Outer shell for a hollow cabinet door that also houses the electrics; 800 a year. Depths run forward from the cabinet's front plane, heights from the floor.

- Cabinet: 525 wide; door from 130 to 1,043 high.
- Flat inner sheet: closes the back at 4.5 deep; screws 238 off centre at heights 190, 460, 730, 1,000.
- Caps: two 1.5 mm sheets close the shell's open top and bottom, welded in flush before coating.
- Hinges, right side: M6 screws 17 deep, 15 above and below heights 199, 592 and 985.
- Latch keepers, left side: flat plates from 8 to 42 deep, 5 mm rivets at 22 and 34, heights 140 and 1,031. Each latch pulls 1 kN.
- Control panel: 240 square, centred at 877, eight M4 screws at 72 and 108 from its centre lines; its parts reach 20 behind the shell's face.
- Switch, left side: 22 x 45 cut-out, 25 deep, height 820.
- Earth stud: M5, left side, 25 deep, height 620.
- Units on the inner sheet stand 66 tall.

It gets bumped in use.

The units and the panel's parts need 66 + 20 = 86 mm. The shell stands 132 mm forward of the cabinet, which gives 127.5 mm from its face to the inner sheet and leaves 41.5 mm for wiring.

It is one blank of 1.5 mm DC01 steel, laser cut with all its holes, then bent and powder-coated. The front corners are rolled at 90 mm radius, so a bump meets no sharp edge. That radius leaves the side flat up to 42 mm deep, exactly where the latch keepers end; a larger one would put them on the curve.

The rear edges turn inward by 35 mm. These lips take the inner sheet's screws and stiffen the open back. The panel's window is 200 mm square, so the panel overlaps it by 20 mm all round. Hinge and panel holes are sized for clinch nuts, since 1.5 mm is too thin for a good thread.

The part in CadQuery (millimetres):

```python
"""Door skin. The origin is on the ground, in the middle of the cabinet's front plane.

y runs to the rear, so depths forward are negative; "floor" is the cabinet's underside.
"""

import cadquery as cq

width = 525
floor = 128
roof = 1043
skin = 1.5
shelf_z, bulkhead_z = 882, 560
rivet_hole, rivet_inset = 5.2, 12
rivet_zs = [roof - rivet_inset, shelf_z - rivet_inset, bulkhead_z - rivet_inset, floor + rivet_inset]
clinch_hole = {4: 5.4, 6: 8.7}
gasket_gap = 3.5
door_front, door_radius, door_bottom = -132, 90, 130
liner_t, door_lip = 1, 35
liner_y = -gasket_gap - liner_t
liner_screws = [(x, 190 + 270 * k) for x in (-238, 238) for k in range(4)]
hinge_y = -2
hinge_holes = 15
hinge_zs = [592 + 393 * k for k in (-1, 0, 1)]
latch_zs = [rivet_zs[3], rivet_zs[0]]
keeper_ys = [-34, -22]
rail_z = 820
main_switch_y, main_switch_size = -25, (22, 45, 38)
skin_earth = (-25, 620)
earth_stud_d = 5
panel_z = 877
panel_window = 200
panel_screws = [(a * u, b * v) for u, v in ((72, 108), (108, 72)) for a in (-1, 1) for b in (-1, 1)]


def drill(plane, spots, d, deep=10):
    """Holes through the sheet that lies at this plane, as a tool to cut with."""
    return plane.pushPoints(spots).circle(d / 2).extrude(deep, both=True)


def across(x):
    """The plane of a side wall: y and z."""
    return cq.Workplane("YZ", origin=(x, 0, 0))


def facing(y):
    """The plane of a front or rear wall: x and z, looking forward."""
    return cq.Workplane("XZ", origin=(0, y, 0))


lip = width / 2 - door_lip
height = roof - door_bottom

door = (
    cq.Workplane("XY", origin=(0, door_front, door_bottom))
    .box(width, liner_y - door_front, height, centered=(True, False, False))
    .edges("|Z and <Y").fillet(door_radius)
    .edges("|Z and >Y").fillet(2 * skin)
    .faces("|Z").shell(-skin)
)

# the open back between the lips
opening = (
    cq.Workplane("XY", origin=(0, liner_y, door_bottom - 1))
    .rect(2 * lip, 4 * skin)
    .extrude(height + 2)
)
window = (
    facing(door_front)
    .center(0, panel_z)
    .rect(panel_window, panel_window)
    .extrude(-skin)
    .edges("|Y").fillet(4)
)
main_switch = (
    across(-width / 2)
    .center(main_switch_y, rail_z)
    .rect(*main_switch_size[:2])
    .extrude(skin)
)

door = (
    door.cut(opening)
    .cut(window)
    .cut(main_switch)
    .cut(drill(facing(door_front), [(x, panel_z + z) for x, z in panel_screws], clinch_hole[4]))
    .cut(drill(facing(liner_y), liner_screws, 3.3))
    .cut(drill(across(width / 2), [(hinge_y - hinge_holes, z + k * hinge_holes) for z in hinge_zs for k in (-1, 1)], clinch_hole[6]))
    .cut(drill(across(-width / 2), [(y, z) for y in keeper_ys for z in latch_zs], rivet_hole))
    .cut(drill(across(-width / 2), [skin_earth], earth_stud_d))
)

result = door
```
